- Needed: 30 a year, for a soft robot whose arched body flexes at up to 25 Hz.
- The part shuts liquid-metal conductors into the body and insulates them.
- It lies on a silicone sheet 0.45 mm thick and 9.8 mm wide. Arched, that sheet has an outer radius of 4.85 mm and spans 184°; it is still flat when this part is added, held on a frame with its inner 0.25 mm stretched by 14% along the arch, which curls the body once it is cut free.
- On that face lie traces 0.23 mm wide and 0.1 mm high, with gaps down to 0.27 mm.
- Four pools, 0.6 mm across and 0.15 mm high, sit 2 mm either side of the centre line and 24° either side of the crown.
- A 0.25 mm wire lies in each pool, 0.02 mm above the face, and turns outward just past its edge. A separate drop seals each exit.
- Two feet are glued to the outside at one end of the arch.
- The drive is weak: 3.6 µN·m on each half of the width.
- The skin may reach 60 °C.

A sheet moulded separately would need matching grooves and a glue line beside liquid metal. I pour silicone over the finished traces and wires instead. It takes their shape, fills the 0.27 mm gaps and cures onto the sheet below as one seamless skin.

Thickness is a trade between sealing and stiffness. At 0.35 mm there is 0.25 mm over the traces and 0.2 mm over the pools. Over the buried wires less than 0.1 mm remains, which I accept because a drop seals each exit.

A 0.5 mm cover would bury the wires better, but it would take the whole wall from 0.8 to 0.95 mm. Stiffness goes with the cube, so the weak drive would face (0.95 / 0.8)³ = 1.7 times as much.

Apart from the four wire exits, the outside stays plain. One laser cut through this layer and the sheet beneath gives both the same edge, and needs no mould.

The part in CadQuery (millimetres):

```python
"""Cover. Poured over the printed coils and the stubs' anchors: one seamless skin, which takes their shape."""

import math
import cadquery as cq

PRESTRETCH = 0.14  # along the arch, at unchanged width: a free curl of 188 degrees, which the robot's weight opens to the drawn 184
WIDTH = 9.8
BORE_R = 4.4
HALF_ARC = 92
INNER_T, OUTER_T, COVER_T = 0.25, 0.2, 0.35  # each layer's share of the wall; each is cast on the one below, with no glue line
WALL = INNER_T + OUTER_T + COVER_T
OUTER_R = BORE_R + INNER_T
COVER_R = OUTER_R + OUTER_T
MID_R = BORE_R + WALL / 2
FLAT_R = MID_R * (1 + PRESTRETCH) ** (INNER_T / WALL)  # the fibre that is as long in the arch as it was on the frame
COIL_X = 2
TURNS = 3
TRACE_W, TRACE_H = 0.23, 0.1
TRACE_R = COVER_R + TRACE_H - TRACE_W / 2
PITCH = 0.5
COIL_HALF_W = 1.7
SPIRAL_TOP, SPIRAL_END = 0.4, 6.8
CORNER_R = 0.6
POOL_S, POOL_D, POOL_H, POOL_EDGE_R = 2.1, 0.6, 0.15, 0.1  # the drop at each end of a trace
STUB_D, STUB_CHAMFER = 0.25, 0.05  # 30 AWG
ANCHOR_L, ANCHOR_TOE, ANCHOR_LIFT, HEEL_R = 0.5, 0.15, 0.02, 0.35  # the buried run, its reach past the pool's middle, its gap and its bend
STUB_RISE, STUB_BEND_R, STUB_BEND, STUB_TIP = 0.35, 0.6, 50, 0.5
REARWARD = (cq.Vector(0, 0, 0), cq.Vector(-1, 0, 0))
STUB_START = cq.Location((0, ANCHOR_TOE, ANCHOR_LIFT + STUB_D / 2))  # on a pool, whose y points down the leg


def on_arch(x, s, radius):
    """A place on the arch, s from the crown toward the rear, with z pointing outward."""
    return cq.Location((0, 0, 0), (1, 0, 0), -math.degrees(s / FLAT_R)) * cq.Location((x, 0, radius))


def curled_sheet(radius, thickness):
    return (
        cq.Workplane("XZ")
        .moveTo(0, radius + thickness / 2)
        .rect(WIDTH, thickness)
        .revolve(2 * HALF_ARC, (0, 0, 0), (-1, 0, 0))
        .rotate((0, 0, 0), (1, 0, 0), HALF_ARC)
    )


def spiral_path():
    """The trace's middle line (x, s) on the left rear leg, laid flat, from the crown in to its pool."""
    corners = [(COIL_X + COIL_HALF_W, 0)]
    for k in range(TURNS):
        half, top, end = COIL_HALF_W - k * PITCH, SPIRAL_TOP + k * PITCH, SPIRAL_END - k * PITCH
        corners += [(COIL_X + half, end), (COIL_X - half, end), (COIL_X - half, top), (COIL_X + half - PITCH, top)]
    corners = corners[:-2] + [(COIL_X - half, POOL_S), (COIL_X, POOL_S)]
    return cq.Wire.makePolygon([cq.Vector(x, s, 0) for x, s in corners]).fillet(CORNER_R)


def trace_section(edge, at):
    """The bead's section on the arch, square to an edge of the flat path, before it is trimmed to the layer below."""
    point, way = edge.positionAt(at), edge.tangentAt(at)
    square = cq.Plane(origin=(0, 0, 0), xDir=(-way.y, way.x, 0), normal=(way.x, way.y, 0))
    place = on_arch(point.x, point.y, TRACE_R) * cq.Location(square)
    r = TRACE_W / 2
    x, y = r * math.cos(math.radians(30)), -r * math.sin(math.radians(30))
    return cq.Workplane("XY").moveTo(x, y).threePointArc((0, r), (-x, y)).close().val().moved(place)


def make_anticlockwise_coil_half():
    """The liquid metal printed on one leg, winding inward anticlockwise to its pool. It runs on into a clockwise half at the crown,
    so that the current circles the same way on both legs and the field turns them against each other."""
    pool = (
        cq.Workplane("XY")
        .cylinder(2 * POOL_H, POOL_D / 2)
        .edges(">Z")
        .fillet(POOL_EDGE_R)
        .rotate((0, 0, 0), (0, 0, 1), -90)
    )
    runs = []
    for edge in spiral_path().Edges():
        sections = [trace_section(edge, k / 4) for k in range(5)]
        rise = edge.positionAt(1).y - edge.positionAt(0).y
        if edge.geomType() == "CIRCLE":  # a corner
            runs.append(cq.Solid.makeLoft(sections))
        elif abs(rise) > TRACE_W:  # a long run, along the leg
            start = sections[0 if rise > 0 else -1]
            runs.append(cq.Solid.revolve(start, [], math.degrees(abs(rise) / FLAT_R), *REARWARD))
        else:  # a cross run
            runs.append(cq.Solid.extrudeLinear(sections[0], [], edge.tangentAt(0) * edge.Length()))
    return cq.Workplane("XY").newObject(runs + [pool.val().moved(on_arch(COIL_X, POOL_S, COVER_R))]).combine()


def make_lead_stub():
    """Copper wire under nickel, which keeps the gallium out of it. Its anchor is cast in: the toe lies in the pool,
    and the heel takes the tether's pull (about 0.2 N to tear it out, against the robot's 1.6 mN). The origin is the toe."""
    bend = math.radians(STUB_BEND)
    path = (
        cq.Workplane("YZ")
        .hLine(-ANCHOR_L)
        .tangentArcPoint((-HEEL_R, HEEL_R))
        .vLine(STUB_RISE)
        .tangentArcPoint((-STUB_BEND_R * (1 - math.cos(bend)), STUB_BEND_R * math.sin(bend)))
        .polarLine(STUB_TIP, 90 + STUB_BEND)
        .wire()
    )
    return (
        cq.Workplane("XZ")
        .circle(STUB_D / 2)
        .sweep(path)
        .faces("%PLANE")
        .edges()
        .chamfer(STUB_CHAMFER)
    )


stub = make_lead_stub().val().moved(on_arch(COIL_X, POOL_S, COVER_R) * STUB_START)
layer_below = cq.Workplane("YZ").circle(COVER_R).extrude(WIDTH / 2, both=True)
anticlockwise = make_anticlockwise_coil_half().union(cq.Workplane(obj=stub)).cut(layer_below)
halves = [anticlockwise, anticlockwise.mirror("XZ")]

cover = curled_sheet(COVER_R, COVER_T)
for half in halves:  # front and rear spirals are alike
    for angle in (0, 180):
        cover = cover.cut(half.rotate((0, 0, 0), (0, 0, 1), angle), clean=False)

result = cover
```
